- Job: one half of a closed, rolling ballast drum, 336 mm in diameter, with the filling hole in its end.
- Datum: the flat outer end face, on the drum's axis.
- Other half: a plain rim, 336.0 mm outside and 1.52 mm thick, whose edge lies 249 mm from the datum. The joint must be watertight and centre the rim.
- Axle: a 15.875 mm steel tube on the axis, passing out through the end face, joined watertight.
- Plug: centred 75 mm from the axis. Its 23.4 mm rubber shank needs a 22.4 mm bore. Its head seats 4 mm outside the datum, and its skirt is 26.4 mm inside.
- A fixed scraper edge passes 173.3 mm from the axis.
- Loads: up to 79 kg in all, 335 N across the axle, 0.1 bar inside when leak tested and about 0.2 bar in hot sun.
- Wet grass and grit outside; drained through the plug's hole.
- 15,000 a year.

A watertight cup 255 mm deep with no lengthwise seam points to deep drawing, in 1.52 mm DC04 steel. The blank is about 660 mm, nearly twice the diameter, so it takes a draw and a redraw. The 30 mm shoulder is about 20 sheet thicknesses, easy to draw and kind to turf.

The rim is belled to 336.6 mm inside, which gives the other rim 0.3 mm a side. Its mouth flares to 337.5 mm as a lead-in, and its sloping root centres the rim. The lap is 5.5 mm long and takes a fillet weld. Outside, the bell measures 339.6 mm, so the scraper clears it by 3.5 mm.

The hub neck has a 16.175 mm bore and stands 2 mm above the end face, for a ring weld to the axle. A cone 70 mm across and 3 mm deep stiffens the face round it. The port's neck is formed outward by 4 mm, so no lip inside holds back the last water.

The part in OpenSCAD (millimetres):

```openscad
// Port half.

$fn = 96;
DRUM_FN = 240; // facets round the drum

DRUM_D = 336;
DRUM_W = 500;
DRUM_WALL = 1.52; // 16 gauge sheet
SHOULDER_R = 30;
RIM_PLAY = 0.3; // a side; the die sizes the plain rim's outside and the punch the bell's inside
FLARE = 0.45; // leads the rim into the bell, and is pinch trimmed flush outside
FLARE_ANGLE = 20;
FLARE_L = FLARE / tan(FLARE_ANGLE);
SEAM_H = DRUM_WALL + RIM_PLAY;
SEAM_W = 9;
SEAM_R = 3;
DISH_D = 70; // a shallow cone stiffens each end face round the hub
DISH_DEPTH = 3;
DISH_R = 20;
HUB_H = 2; // the hub's plunged neck, above the end face
HUB_R = 3;
PORT_OFFSET = 75;
PORT_D = 22.4;
PORT_H = 4;
PORT_R = 1.5;
AXLE_D = 15.875;
AXLE_HOLE = AXLE_D + 0.3;

eps = 0.01;

// The unit normal to the left of the way from a to b.
function left(a, b) = let (way = (b - a) / norm(b - a)) [-way.y, way.x];

// The bend at b, on the surface that lies inset into the wall.
function bend_arc(a, b, c, r, inset) =
    let (
        m = left(a, b),
        n = left(b, c),
        turn = atan2(cross(m, n), m * n),
        bend = sign(turn) * r, // positive to the left
        centre = b + (m + n) * (bend / (1 + m * n)),
        start = atan2(m.y, m.x),
        steps = ceil($fn * abs(turn) / 360)
    )
    [for (i = [0 : steps])
        let (t = start + turn * i / steps)
        centre - (bend - inset) * [cos(t), sin(t)]];

// A polyline with rounded corners, moved inset to its left.
function sheet_side(points, radii, inset) =
    let (last = len(points) - 1)
    [
        points[0] + inset * left(points[0], points[1]),
        for (i = [0 : len(radii) - 1])
            each bend_arc(points[i], points[i + 1], points[i + 2], radii[i], inset),
        points[last] + inset * left(points[last - 1], points[last])
    ];

// Sheet metal turned about the z axis: a polyline with rounded corners, the wall on its left.
module revolve_sheet(points, radii, facets = $fn) {
    front = sheet_side(points, radii, 0);
    back = sheet_side(points, radii, DRUM_WALL);
    profile = concat(front, [for (i = [len(back) - 1 : -1 : 0]) back[i]]);

    rotate_extrude($fn = facets)
        polygon(profile);
}

// A drum half from the given rim's corners on: the middle of the seam on z = 0, the end face up.
module make_cup(rim) {
    depth = DRUM_W / 2;
    neck_r = AXLE_HOLE / 2 + DRUM_WALL;

    revolve_sheet(
        concat(rim, [
            [DRUM_D / 2, depth],
            [DISH_D / 2, depth],
            [neck_r, depth - DISH_DEPTH],
            [neck_r, depth + HUB_H]
        ]),
        concat([for (i = [1 : len(rim) - 1]) SEAM_R], [SHOULDER_R, DISH_R, HUB_R]),
        DRUM_FN
    );
}

radius = DRUM_D / 2;
depth = DRUM_W / 2;
neck_r = PORT_D / 2 + DRUM_WALL;

module flare() {
    spread = eps * tan(FLARE_ANGLE);
    translate([0, 0, -SEAM_W / 2 - eps])
        cylinder(
            h = FLARE_L + 2 * eps,
            r1 = radius + RIM_PLAY + FLARE + spread,
            r2 = radius + RIM_PLAY - spread,
            $fn = DRUM_FN
        );
}

module port_hole() {
    translate([PORT_OFFSET, 0, 0])
        cylinder(h = DRUM_W, r = neck_r + PORT_R);
}

module port() {
    translate([PORT_OFFSET, 0, depth])
        revolve_sheet(
            [[neck_r + 2 * PORT_R, 0], [neck_r, 0], [neck_r, PORT_H]],
            [PORT_R]
        );
}

union() {
    difference() {
        make_cup([
            [radius + SEAM_H, -SEAM_W / 2],
            [radius + SEAM_H, SEAM_W / 2 - 2 * SEAM_H],
            [radius, SEAM_W / 2]
        ]);
        flare();
        port_hole();
    }
    port();
}
```
